Between a drone's folding joint and its motor mount runs one straight, hollow arm section. Taking the floor of the joint's bore as zero, that bore is 40.2 mm across and 42 mm deep, with level 3.3 mm cross holes at 28 mm. The motor mount grips the other end from 247 to 308 mm in a 40.1 mm bore, with matching cross holes at 294 mm. The rotor's axis stands at 366 mm and lifts with 160 N. Two 5 mm power leads, a signal lead and an aerial lead pass inside; the aerial lead leaves downward at 178 mm through a 6 mm rubber sleeve. The arm works in rain, each gram on it costs flight time, and the workshop cannot lay up laminates. It makes 150 a year.

With laminates ruled out, I use 7075 tube, sawn to 308 mm, drilled and anodised against the rain. The neighbours set the outside at 40 mm, so the wall is the real choice.

Bending is greatest at the mouth of the joint: 160 N x 0.324 m = 52 N m. A 1.2 mm wall has a section modulus of 1,378 mm³, which gives 38 MPa. The rotor then rises by about 0.9 mm. A 2 mm wall would add some 80 g to the 127 g for strength that the arm does not need.

The 3.3 mm cross holes go through the sides, near the level at which bending stress is zero. The 6 mm aerial hole has to be in the underside, but at 178 mm the moment is down to 30 N m. The 37.6 mm bore leaves ample room for the leads.

The part in CadQuery (millimetres):

```python
"""Front right tube. x runs outward from the drone's centre, so the floor of the joint's bore lies at x = 534; z points up."""

import cadquery as cq

RIVET_HOLE = 3.3
MOTOR_R = 900
LEVELS = {"front": (30, 469, 450), "middle": (90, 587, 335), "rear": (150, 528, 495)}  # bearing, height, radius at which the drone's hull ends along the arm
ARMS = [("front", 1), ("middle", 1), ("rear", 1), ("rear", -1), ("middle", -1), ("front", -1)]  # rotors 1 to 6, anticlockwise from above
STUB = 58
TUBE_FROM = 26
KNUCKLE_RIVET_X = 54
TUBE_D, TUBE_WALL = 40, 1.2
TUBE_TO = -58
POD_RIVET_X = -72  # two rivets keep the pod from turning on its tube
WHIPS = {2: 692, 5: 772, 6: 712}  # arm and radius
COAX_HOLE = 6


def fold_radius(level):
    return LEVELS[level][2] + STUB


def tube_span(number):
    return fold_radius(ARMS[number - 1][0]) + TUBE_FROM, MOTOR_R + TUBE_TO


number = 6
start, end = tube_span(number)

tube = (
    cq.Workplane("YZ", origin=(start, 0, 0))
    .circle(TUBE_D / 2)
    .circle(TUBE_D / 2 - TUBE_WALL)
    .extrude(end - start)
)

# level rivet holes through both walls
rivet_holes = (
    cq.Workplane("XZ")
    .pushPoints([(start - TUBE_FROM + KNUCKLE_RIVET_X, 0), (MOTOR_R + POD_RIVET_X, 0)])
    .circle(RIVET_HOLE / 2)
    .extrude(TUBE_D / 2 + 1, both=True)
)

# coax hole through the lower wall only
coax_hole = (
    cq.Workplane("XY", origin=(WHIPS[number], 0, -TUBE_D / 2 - 0.5))
    .circle(COAX_HOLE / 2)
    .extrude(6.5)
)

result = tube.cut(rivet_holes).cut(coax_hole)
```
